Between a robot's arm-twist joint and its elbow bracket we need a stiff hollow link. Heights are from the elbow bracket's seat.

The joint comes in from above. Its 72 mm flange seats at 123.6 mm, with six M2.5 screws from below on a 66.5 mm circle. A 54 mm barrel hangs 31.8 mm below the seat and centres it. Cables leave the barrel's lower end and go on down through the bracket's middle.

The bracket has a 12 mm centring bore 1.8 mm deep, six M4 screws from below on a 40 mm circle, and a 3 mm dowel on that circle, half way between two screws. Seen from above and counted anticlockwise from the back, the dowel stands at 120 degrees, and both screw circles start at 30. Plastic shells surround the link. At the lower seat they leave only 32 mm from the axis on one side. They are held by two M3 screws from the back, at 21 and 73 mm.

Bending reaches 80 N m in a jerk, and twisting 54 N m. Make 100 a year.

A round tube suits bending and twisting together, and every seat is concentric, so I turn it from 6061 and drill it in a jig.

The body is 60 mm outside, 2 mm inside the tightest part of the shell. At the top a 54.04 mm bore, 40 mm deep, centres the barrel and leaves 8 mm below it for cables. The wall there is 3 mm, the thinnest section; 80 N m bends it with 11 MPa, and 54 N m adds 4 MPa of shear.

Below that the bore narrows to 50 mm. The 5 mm wall gives the shells' M3 screws enough thread.

A 72 mm flange, 5 mm thick, takes the joint's screws, whose heads clear the tube by 1 mm. The floor is 8 mm thick, with a 12 mm spigot 1.5 mm high, six M4 threads, a dowel hole and an 8.5 mm hole for the cables.

CAD program (FreeCAD, mm):

```python
"""Upper arm tube. Takes the twist module's barrel; its floor repeats that module's output face. z = 0 is the floor's underside."""

import math
import FreeCAD as App
import Part
from FreeCAD import Vector

SHOULDER_Z = 1458
UPPER_ARM = 285
ELBOW_Z = SHOULDER_Z - UPPER_ARM
CLEAR = {2: 2.2, 2.5: 2.7, 3: 3.4, 4: 4.5, 5: 5.5, 6: 6.6, 8: 9, 10: 11, 16: 16.5}  # clearance drills
PRESS = 0.02
SLIP = 0.04


def spot(axis, level, a=0, b=0):
    return Vector(*{"x": (level, a, b), "y": (a, level, b), "z": (a, b, level)}[axis])


def circle(d, count, start=90, centre=(0, 0)):
    """A bolt circle."""
    turns = [math.radians(start + 360 * k / count) for k in range(count)]
    return [(centre[0] + d / 2 * math.cos(t), centre[1] + d / 2 * math.sin(t)) for t in turns]


def grid(first, second):
    return [(a, b) for a in first for b in second]


def section(*corners):
    """Half section for a revolve about z; a corner is (diameter, z) or (diameter, z, chamfer)."""
    points, out = [Vector(c[0] / 2, 0, c[1]) for c in corners], []
    for k, (corner, here) in enumerate(zip(corners, points)):
        ends = (points[k - 1], points[(k + 1) % len(points)])
        out += [here + (end - here).normalize() * corner[2] for end in ends] if len(corner) > 2 else [here]
    return Part.Face(Part.makePolygon(out + [out[0]]))


def holes(axis, mouth, end, d, spots=((0, 0),)):
    """Drilled holes; a tapped hole has its thread's major diameter."""
    return [Part.makeCylinder(d / 2, abs(end - mouth), spot(axis, mouth, a, b), spot(axis, end - mouth)) for a, b in spots]


HUB_PILOT, LEAD_IN = 1.5, 0.3


class J17:
    """Stacks up a module from the catalogue sizes of its parts. Screw patterns are (thread, count, circle)."""
    od, barrel, flange, floor, pilot = 72, 54, 4, 4.5, 12
    cup, spline_w, dowel = 21.4, 6.5, (3, 8)
    nose_bearing, tube_wall = (10, 15, 4), 1
    out, case = (4, 6, 40), (2.5, 6, 66.5)
    spline_z = floor + cup
    gear_end = spline_z + spline_w
    mount_z = gear_end + flange
    tube_d = nose_bearing[0]
    cable_d = tube_d - 2 * tube_wall
    out_spots = circle(out[2], out[1])
    mount_spots = circle(case[2], case[1], 180 / case[1])


def dowel_spot(j, turn=0):
    """The dowel on an output's bolt circle, half way between two screws."""
    return circle(j.out[2], 1, 90 + 180 / j.out[1] + turn)


class SHOULDER_YOKE:
    foot = (45, 51)


class ELBOW_YOKE:
    foot = (66, 74)


TWIST_Z = SHOULDER_Z - SHOULDER_YOKE.foot[1]


class ARM_TUBE:
    j = J17
    length = TWIST_Z - J17.mount_z - ELBOW_Z - ELBOW_YOKE.foot[1]
    od, flange, floor = 60, 5, 8


UPPER_SHELL_SCREWS = grid([0], (1268, 1320))

t = ARM_TUBE
tube = section((t.j.cable_d + 0.5, -HUB_PILOT), (t.j.pilot - SLIP, -HUB_PILOT, LEAD_IN), (t.j.pilot - SLIP, 0), (t.od, 0, 1), (t.od, t.length - t.flange), (t.j.od, t.length - t.flange, LEAD_IN),
               (t.j.od, t.length, LEAD_IN), (t.j.barrel + SLIP, t.length, 0.5), (t.j.barrel + SLIP, t.length - 40), (50, t.length - 40), (50, t.floor), (t.j.cable_d + 0.5, t.floor))
tube = tube.revolve(Vector(0, 0, 0), Vector(0, 0, 1), 360)

drilled = holes("z", 0, t.floor, t.j.out[0], t.j.out_spots)
drilled += holes("z", 0, t.floor, t.j.dowel[0] - PRESS, dowel_spot(t.j))
drilled += holes("z", t.length, t.length - t.flange, CLEAR[t.j.case[0]], t.j.mount_spots)
drilled += holes("x", t.od / 2, 20, 3, [(y, z - ELBOW_Z - ELBOW_YOKE.foot[1]) for y, z in UPPER_SHELL_SCREWS])

result = tube.cut(drilled)
Part.show(result)
```
